- Bolts a drip tray into a floor robot's mop carriage; the user slides it with a finger from below to free the tray.
- Datum: outer face of the carriage's end wall, inward positive; heights from the floor (mm).
- Carriage wall: 0 to 2, window 7 wide, z 16 to 18.9.
- Tray's end: 2.4 to 5.8, window 7 wide, z 16.1 to 18.8.
- Pocket in the tray: 10.7 wide at the top and 10.6 at its floor, from 5.8 to 34, z 16.1 to 21.6, open above until a cover is welded on. The finger opening below it, as wide, runs from 5.7 to 24, down to z 9; from 24 to 34 the pocket has a floor 1.4 thick, on which the slide runs.
- Cover's lugs stop the motion at 32.5.
- Spring: 5 across, 15.5 long at rest, bearing on the pocket's end at 34; 2 to 3.5 N.
- Stroke: 4. Dirty water nearby. 200,000 a year.

The user's finger, the bolt and the spring all act along parallel lines, so one ABS slide does everything.

Its bolt, 6.4 by 2.4 mm, projects 5.3 mm and ends at 0.7, which puts about 1.3 mm of it in the carriage's wall. A 4 mm stroke draws the tip back to 4.7, well clear of that wall.

The body is 10.1 mm wide, and free at each side by 0.24 mm at the pocket's floor and 0.35 mm at the top, as the tray's draft narrows the pocket downward and the slide's own draft narrows the body upward, to 10.0 mm. At its inner end it splits into two rails, 10 mm long. They guide the slide, hold the spring between them in a 5.6 mm gap, and end at 28.5, exactly one stroke before the lugs.

The rails stop short of the pocket's end for another reason too: the button is laid in from above, shifted inward by the bolt's length, and then pushed out through the window.

Below, a block of 12.5 mm reaches down to z 10, 1 mm inside the tray's underside, for the finger. It is hollowed from above to keep the walls even.

On a plain, flat underside a wet finger could only rub against the spring's 3.5 N, and pressing harder would also jam the slide against the cover. So the block has three ribs across the stroke for the finger to push, 8 mm long, 1 mm thick, 1 mm high and 4 mm apart, which end at z 9, flush with the tray's underside.

The part in build123d (millimetres):

```python
"""Release button. Its bolt holds the tray in the carriage. Its spring lies between the two rails.

x runs inward, and the brief's datum, the outer face of the carriage's end wall, lies at x = CAR_OUT = -131; z = 0 is the floor."""

import math
from build123d import *

DRAFT = 0.6
CAR_OUT = -131
CAR_Z = 9
TRAY_Y = (55.4, 68.6)
TRAY_DRY = -97
TRAY_WALL = 1.2
GUTTER_Z = 21.6
BUTTON_X = -125
BUTTON_L = 12.5
BUTTON_FIT = 5.3


def rect(x0, x1, y0, y1, r=0):
    with BuildSketch() as outline:
        with Locations(((x0 + x1) / 2, (y0 + y1) / 2)):
            if r:
                RectangleRounded(abs(x1 - x0), abs(y1 - y0), r)
            else:
                Rectangle(abs(x1 - x0), abs(y1 - y0))
    return outline.sketch


def pad(outline, z0, z1, draft=DRAFT, on=Plane.XY):
    """The outline, drawn at z0, extruded to z1; it narrows on its way by the draft."""
    way = math.copysign(1, z1 - z0)
    solid = Solid.extrude(outline.face().moved(Pos(0, 0, z0)), (0, 0, z1 - z0))
    if draft:
        sides = [face for face in solid.faces() if abs(face.normal_at().Z) < 0.5]
        solid = solid.draft(sides, Plane((0, 0, z0), z_dir=(0, 0, way)), draft)
    return on.location * solid


def block(x0, x1, y0, y1, z0, z1):
    return pad(rect(x0, x1, y0, y1), z0, z1, 0)


def cut(*solids):
    add(list(solids), mode=Mode.SUBTRACT)


BOLT_Z = (16.2, 18.6)
RAIL_END = TRAY_DRY - BUTTON_FIT - 0.2

y0, y1, x1, top = TRAY_Y[0] + TRAY_WALL + 0.35, TRAY_Y[1] - TRAY_WALL - 0.35, BUTTON_X + BUTTON_L, GUTTER_Z - 0.25
with BuildPart() as button:
    add([pad(rect(BUTTON_X, x1, y0, y1, 1.5), BOLT_Z[0], CAR_Z + 1), pad(rect(BUTTON_X - 0.05, RAIL_END, y0, y1), BOLT_Z[0], top), block(CAR_OUT + 0.7, BUTTON_X + 1, 58.8, 65.2, *BOLT_Z)])
    add([pad(rect(x - 0.5, x + 0.5, y0 + 1, y1 - 1), CAR_Z + 1.5, CAR_Z) for x in (BUTTON_X + BUTTON_L / 2 + 4 * k for k in (-1, 0, 1))])  # ribs that a wet finger can push
    cut(pad(rect(BUTTON_X + 1.6, x1 - 1.8, y0 + 1.6, y1 - 1.6, 0.5), top, CAR_Z + 2.8), pad(rect(x1 - 0.05, TRAY_DRY, y0 + 2.25, y1 - 2.25), top, BOLT_Z[0]))

result = button.part
```
